Body of a cord-driven prosthetic hook that rests open. Datum: the wrist axis, x forward from a point 3.6 mm behind the wrist sleeve's front end; y to the right as seen from behind, z up.

- Sleeve, bonded on: 31 mm bore, 22.6 mm deep.
- Moving finger: M4 pivot along z at x = 96, y = 22.5; its root is 12 mm high.
- Fixed finger: tang 8 mm thick, y = −14 to −6, 18 mm high, reaching back to x = 62 and its lower part to x = 55; one 3 mm pin.
- Side lever: 5 mm thick, z = 0.5 to 5.5, on a 4 mm pin at x = 54, y = 17; it swings 45°.
- A link, 4 mm thick, runs under the lever to the finger's heel. Its spring rests on a 3 mm pin at x = 13.5, y = 2.
- The cord enters through the wrist and is screwed to the lever's inner arm.
- Loads: 60 N across the axis at x = 169, 65 N of cord, 120 N in the link.
- 20 a year.

Lever, link, spring and cord cross inside one small body. Printing in PETG makes their rooms without cores or a split housing.

The body stands on the end of its spigot while it prints, so that the 30.8 mm spigot comes out round for its bond in the 31 mm sleeve. The 60 N bend it there: 9.9 N m / 2,200 mm³ = 4.5 MPa across the layers.

Two lugs, 4.6 mm thick and 18 mm wide, hold the finger's root with 0.3 mm play on each side. The link's 120 N presses them back toward the body: 120 / 166 mm² = 0.7 MPa, in compression, which suits the layers. The fixed finger's tang sits in a socket closed all round, so its pin only keeps it from sliding out.

A 9 mm way brings the cord in through the spigot, and a 12 × 5 mm window in the underside lets a screwdriver reach the cord's screw.

The model, in FreeCAD:

```python
"""Small hook body. Here x runs backward: the brief's x = 96 is -96. y and z are the brief's."""

import math
import FreeCAD as App
import Part
from FreeCAD import Vector

RECEIVER_FLANGE_T = 3.5
SHANK_END = 29
SLEEVE_SEAT_D = 31
SPIGOT_END = 18.4
BOND_LINE = 0.1
SHOULDER_X = -RECEIVER_FLANGE_T - 0.1
LEAD_IN = 0.5
SMALL_BODY = ([(-82, 17), (-77.5, 21.5), (-35, 21.5), (-23, 16)], 44, 8)
NECK_D, NECK_FLARE_D, NECK_STEP, NECK_CONE_L, NECK_BLEND = 40, 46, (43.5, 2.4), 8, 1.6
PRINT_PLAY = 0.3
PRINTED_OPENING = 35
PIVOT_D = 4
PIN_D = 3
LONG_ROOT, LONG_ROOT_H = (-108, 2.5, 14), 12  # the square root: its front, and its sides
SMALL_PIVOT, LUG_R, LUG_T, LUG_REAR, LUG_RECESS, SMALL_OPEN = (-96, 22.5), 9, 4.6, -78, 1.2, 17  # a spring opens it fully, and the cord shuts it
OVER_TRAVEL = 10  # degrees that root, link and lever go on past shut while the fingers bend: 24 N on a sheet of paper
CRANK_L, SIDE_PIVOT, SIDE_LEVER_Z = 15, (-54, 17), (0.5, 5.5)  # finger and lever have like cranks, joined by a link
SIDE_ANGLE, SIDE_EYE, SIDE_LEVER_W, BAND_AT, BAND_W = 127, 29, 11.5, 21, 3
CORD_ARM, CORD_ARM_R, SMALL_CORD_WAY = (27, -77), 3.5, (-7.5, 9)  # the lever's inner arm: length, degrees; the cord's way: y, diameter
CORD_WINDOW = (12, 5)
LINK_W = 9
LINK_Z = (-3.8, 0.2)
SPARE_SPRING = (0.8, 8)
SPARE_SPRING_X = (-38, -15)
LINK_FRAME_W = 13
LINK_TRAVEL = 5
LINK_RISE = 1.7
TANG_X, TANG_Y, TANG_Z, TANG_TAIL, TANG_PIN = -62, (-14, -6), (-12, 6), (-55, -3), (-60, -7.5)  # in a socket that is closed all round
INSERT_D = 5  # M4 heat-set insert
BUTTON_HEADS = {2: (4, 1.6, 1.3), 2.5: (5, 2.1, 1.5), 2.9: (5.5, 2.4, 1.8), 3: (5.6, 2.4, 1.8), 4: (7.6, 2.2, 2.5)}


def polar(radius, angle, centre=(0, 0)):
    return centre[0] + radius * math.cos(math.radians(angle)), centre[1] + radius * math.sin(math.radians(angle))


def corner_edges(corners):
    """Lines through corners (coordinates, then a radius), joined by tangent arcs."""
    points, stations = [Vector(*corner[:-1]) for corner in corners], []
    for k, (point, corner) in enumerate(zip(points, corners)):
        if not corner[-1]:
            stations.append((point, None, point))
            continue
        back, on = (points[k - 1] - point).normalize(), (points[(k + 1) % len(points)] - point).normalize()
        half = back.getAngle(on) / 2
        leg = corner[-1] / math.tan(half)
        middle = point + (back + on).normalize() * (corner[-1] * (1 / math.sin(half) - 1))
        stations.append((point + back * leg, middle, point + on * leg))
    edges = []
    for k, (start, middle, end) in enumerate(stations):
        edges.append(Part.LineSegment(stations[k - 1][2], start).toShape())
        if middle is not None:
            edges.append(Part.Arc(start, middle, end).toShape())
    return edges


def outline(corners):
    return Part.Face(Part.Wire(corner_edges(corners)))


def oblong(x0, x1, y0, y1, radius=0):
    return outline([(x0, y0, radius), (x1, y0, radius), (x1, y1, radius), (x0, y1, radius)])


def arm(a, ra, b, rb):
    """Two rounds and their tangents."""
    way, spread = math.degrees(math.atan2(b[1] - a[1], b[0] - a[0])), math.degrees(math.acos((ra - rb) / math.dist(a, b)))
    first = [Vector(*polar(ra, way + turn, a), 0) for turn in (spread, 180, -spread)]
    second = [Vector(*polar(rb, way + turn, b), 0) for turn in (-spread, 0, spread)]
    curves = [Part.Arc(*first), Part.LineSegment(first[2], second[0]), Part.Arc(*second), Part.LineSegment(second[2], first[0])]
    return Part.Face(Part.Wire([curve.toShape() for curve in curves]))


def extrude_y(face, y0, y1):
    """The face's x and y become the hook's x and z."""
    return face.rotated(Vector(0, 0, 0), Vector(1, 0, 0), 90).translated(Vector(0, y0, 0)).extrude(Vector(0, y1 - y0, 0))


def extrude_z(face, z0, z1):
    return face.translated(Vector(0, 0, z0)).extrude(Vector(0, 0, z1 - z0))


def bore(at, along, d, depth):
    return Part.makeCylinder(d / 2, depth, Vector(*at), Vector(*along))


def revolve_x(profile):
    """A profile of (diameter, x), drawn on one side of the axis and turned about x."""
    return outline([(x, d / 2, 0) for d, x in profile]).revolve(Vector(0, 0, 0), Vector(1, 0, 0), 360)


def printed_body(rows, height, edge):
    """The faceted body on its stepped neck, and the spigot for the wrist's sleeve."""
    (rear, waist), (step_d, step), spigot = rows[-1], NECK_STEP, SLEEVE_SEAT_D - 2 * BOND_LINE
    sections = []
    for x, half in rows:
        corners = [(-half, -height / 2), (half, -height / 2), (half, height / 2), (-half, height / 2)]
        sections.append(Part.Wire(corner_edges([(x, y, z, edge) for y, z in corners])))
    neck = revolve_x([(0, rear - NECK_BLEND), (2 * waist, rear - NECK_BLEND), (2 * (waist + NECK_BLEND), rear), (NECK_FLARE_D, rear), (NECK_FLARE_D, rear + step), (step_d, rear + step),
                      (NECK_D, rear + NECK_CONE_L), (NECK_D, SHOULDER_X), (spigot, SHOULDER_X), (spigot, SPIGOT_END - LEAD_IN), (spigot - 2 * LEAD_IN, SPIGOT_END), (0, SPIGOT_END)])
    return Part.makeLoft(sections, True, True).fuse(neck)


LINK_PINS = [(x, y - CRANK_L) for x, y in (SMALL_PIVOT, SIDE_PIVOT)]
LINK_Y, LINK_MIDDLE, SIDE_MIDDLE = LINK_PINS[1][1], sum(LINK_Z) / 2, sum(SIDE_LEVER_Z) / 2
NECK_PIN, CORD_AT = (SPARE_SPRING_X[1] + PIN_D / 2, LINK_Y), polar(*CORD_ARM, SIDE_PIVOT)
SMALL_FRONT, SMALL_SIDE, SMALL_UNDERSIDE = SMALL_BODY[0][0][0], -SMALL_BODY[0][1][1], -SMALL_BODY[1] / 2
SMALL_BODY_PINS = [((TANG_PIN[0], SMALL_SIDE, TANG_PIN[1]), (0, 1, 0), PIN_D, 23), ((*SIDE_PIVOT, SMALL_UNDERSIDE), (0, 0, 1), PIVOT_D, 36), ((*NECK_PIN, SMALL_UNDERSIDE), (0, 0, 1), PIN_D, 28)]


def side_lever_place(face, opened=0):
    return face.rotated(Vector(0, 0, 0), Vector(0, 0, 1), SIDE_ANGLE - opened).translated(Vector(*SIDE_PIVOT, 0))


def tang_outline(grow=0):
    low, high, tail, step, end = TANG_Z[0] - grow, TANG_Z[1] + grow, TANG_TAIL[1] + grow, TANG_X + 2 * grow, TANG_TAIL[0] + 2 * grow
    return outline([(SMALL_FRONT, low, 0), (end, low, 0), (end, tail, 0), (step, tail, 0), (step, high, 0), (SMALL_FRONT, high, 0)])


SIDE_CRANK, SIDE_CORD = polar(CRANK_L, -90 - SIDE_ANGLE), polar(CORD_ARM[0], CORD_ARM[1] - SIDE_ANGLE)


def side_lever_outline():
    """The lever's crank, inner arm and finger, as three overlapping faces."""
    half = SIDE_LEVER_W / 2
    return [
        arm((0, 0), half, SIDE_CRANK, LINK_W / 2),
        arm(SIDE_CRANK, LINK_W / 2, SIDE_CORD, CORD_ARM_R),
        outline([(0, -half, 0), (SIDE_EYE + 1, -half, 1), (SIDE_EYE + 6, 0, 1), (SIDE_EYE + 1, half, 1), (0, half, 0)]),
    ]


LUG_TOP = LONG_ROOT_H / 2 + PRINT_PLAY + LUG_T

play, frame = LONG_ROOT_H / 2 + PRINT_PLAY, LINK_FRAME_W / 2 + PRINT_PLAY
x, y = SMALL_PIVOT
body = printed_body(*SMALL_BODY)
lug = outline([(LUG_REAR + 7, y - LUG_R, 0), (LUG_REAR + 7, y + 1, 0), (LUG_REAR, y + LUG_R, 1), (x - LUG_R, y + LUG_R, LUG_R), (x - LUG_R, y - LUG_R, LUG_R - 1)])
body = body.fuse(extrude_z(lug, play, play + LUG_T))
body = body.fuse(extrude_z(lug, -play - LUG_T, -play)).removeSplitter()

# the tang's socket; rooms for the finger's root, the link, its spring, the cord and the lever, whose crank stops on the front wall
spring_room = SPARE_SPRING[1] / 2 + PRINT_PLAY
hollows = [
    extrude_y(tang_outline(0.1), TANG_Y[0] - 0.1, TANG_Y[1] + 0.1),
    extrude_z(oblong(SMALL_FRONT, SMALL_FRONT + (y - LONG_ROOT[1]) * math.radians(OVER_TRAVEL), LONG_ROOT[1] - PRINT_PLAY, y), -play, play),
    extrude_z(oblong(SMALL_FRONT, SHANK_END, LINK_Y - LINK_W / 2 - PRINT_PLAY, LINK_PINS[0][1] + (LINK_W + LINK_RISE) / 2 + PRINT_PLAY), LINK_Z[0] - PRINT_PLAY, LINK_Z[1] + PRINT_PLAY),
    extrude_z(oblong(SIDE_PIVOT[0] - LINK_TRAVEL - PIVOT_D / 2, SHANK_END, LINK_Y - frame, LINK_Y + frame + LINK_RISE), LINK_MIDDLE - spring_room, LINK_MIDDLE + spring_room),
    bore((SIDE_PIVOT[0] - 5, SMALL_CORD_WAY[0], SIDE_MIDDLE), (1, 0, 0), SMALL_CORD_WAY[1], 100),
]
room = outline([(-5, -33, 0), (14, -33, 0), (30, -27, 0), (30, -17.5, 0), (17, -16, 0), (11, -7, 0), (11, 14, 0), (-21, 14, 0), (-21, 3, 0), (-6.5, -4, 0), (-5, -14, 0)])
lever = [side_lever_place(face, PRINTED_OPENING - SMALL_OPEN) for face in side_lever_outline()]
for hollow in [room.translated(Vector(*SIDE_PIVOT, 0))] + lever:
    hollows.append(extrude_z(hollow, SIDE_LEVER_Z[0] - PRINT_PLAY, SIDE_LEVER_Z[1] + PRINT_PLAY))
band = oblong(BAND_AT - BAND_W, SIDE_EYE, -SIDE_LEVER_W, SIDE_LEVER_W / 2 + 1.1)
hollows.append(extrude_z(side_lever_place(band, -SMALL_OPEN - OVER_TRAVEL), SIDE_LEVER_Z[0] - 1.1, play))
long, wide = CORD_WINDOW
window = oblong(-wide / 2, long - wide / 2, -wide / 2, wide / 2, 2).translated(Vector(*CORD_AT, 0))
hollows.append(extrude_z(window, SMALL_UNDERSIDE, SIDE_MIDDLE))
for pin in SMALL_BODY_PINS:
    hollows.append(bore(*pin))
hollows += [
    bore((*LINK_PINS[1], 0), (0, 0, -1), PIVOT_D + 1, 25),  # way in for the link's pin
    bore((x, y, 0), (0, 0, -1), INSERT_D, LUG_TOP),
    bore((x, y, 0), (0, 0, 1), PIVOT_D + 0.2, LUG_TOP),
    bore((x, y, LUG_TOP), (0, 0, -1), BUTTON_HEADS[4][0] + 0.4, LUG_RECESS),
]
for hollow in hollows:
    body = body.cut(hollow)

result = body.removeSplitter()
Part.show(result)
```
